Bushings leave the factory with a polished sealing cone that must arrive clean and unscratched. Design its transport protection. A fitter pulls it off by hand, without tools, and it must not work loose on the road or be pushed off by trapped air.

The cone stands on a collar; take the collar's upper face as zero. The cone is 32.5 mm in diameter at zero and 31 mm at its tip, 48 mm up, with a 2 mm radius there. The collar is 48.5 mm in diameter, has a 1 mm edge radius and reaches 13 mm down to a flange. Steel tabs stand round it, with their inner faces 42.5 mm from the axis. The bushing is never energised with the protection on. Make 20,000 a year.

Friction on the cone is enough to hold a light cover, and a soft material can't scratch it. The part is therefore injected in TPE, with an even 1.8 mm wall. The cone's own taper serves as draft.

The free bore is 0.7 mm smaller than the cone along its length, about 2% of stretch. The pull-off force is to be tested. The crown is closed and stands 5 mm above the cone's tip, which keeps knocks off it.

At the foot the cap widens and stops on the collar. A skirt reaches 5 mm down round the collar with 0.5 mm of play on diameter, widening to 1 mm at the rim, to keep dirt out. At 53 mm outside it is well clear of the tabs. A groove inside, 1.5 mm wide and 0.6 mm deep, runs from the crown to the skirt's rim, so air escapes as the cap goes on.

The model, in CadQuery:

```python
"""Cap."""

import cadquery as cq

FLANGE_T = 24
CONE_TIP_D = 31
CONE_FOOT_D = 32.5
CONE_L = 48
COLLAR_D = 48.5
COLLAR_H = 13
COLLAR_R = 1
COLLAR_TOP = FLANGE_T + COLLAR_H
CONE_TOP = COLLAR_TOP + CONE_L
CAP_HEADROOM, CAP_R = 5, 3
CAP_WALL, CAP_SKIRT, CAP_PLAY = 1.8, 5, 0.5
VENT_W, VENT_DEPTH = 1.5, 0.6  # a groove inside lets the air out under the skirt
CAP_GRIP = 0.7  # its free bore is this much under the cone


def cap_form(wall):
    """The room in the cap, grown by a wall; z = 0 lies on the collar."""
    height = CONE_L + CAP_HEADROOM
    foot_d = CONE_FOOT_D - CAP_GRIP + 2 * wall
    top_d = foot_d - (CONE_FOOT_D - CONE_TIP_D) * height / CONE_L
    skirt_d = COLLAR_D + CAP_PLAY + 2 * wall
    form = (
        cq.Workplane("XZ")
        .polyline([
            (0, -CAP_SKIRT), ((skirt_d + CAP_PLAY) / 2, -CAP_SKIRT), (skirt_d / 2, wall),
            (foot_d / 2, wall), (top_d / 2, height + wall), (0, height + wall)])
        .close()
        .revolve(360, (0, 0, 0), (0, 1, 0))
    )
    for d, radius in ((skirt_d, COLLAR_R + wall), (foot_d, CAP_R - wall), (top_d, CAP_R + wall)):
        form = form.edges("%CIRCLE").filter(lambda e: abs(e.radius() - d / 2) < 1e-4).fillet(radius)
    return form


def cap_room():
    """The room in the cap, with its vent groove."""
    vent = cq.Workplane("XY").box(COLLAR_D, VENT_W, 2 * CONE_TOP, centered=(False, True, True))
    return cap_form(VENT_DEPTH).intersect(vent).union(cap_form(0))


result = cap_form(CAP_WALL).cut(cap_room())
```
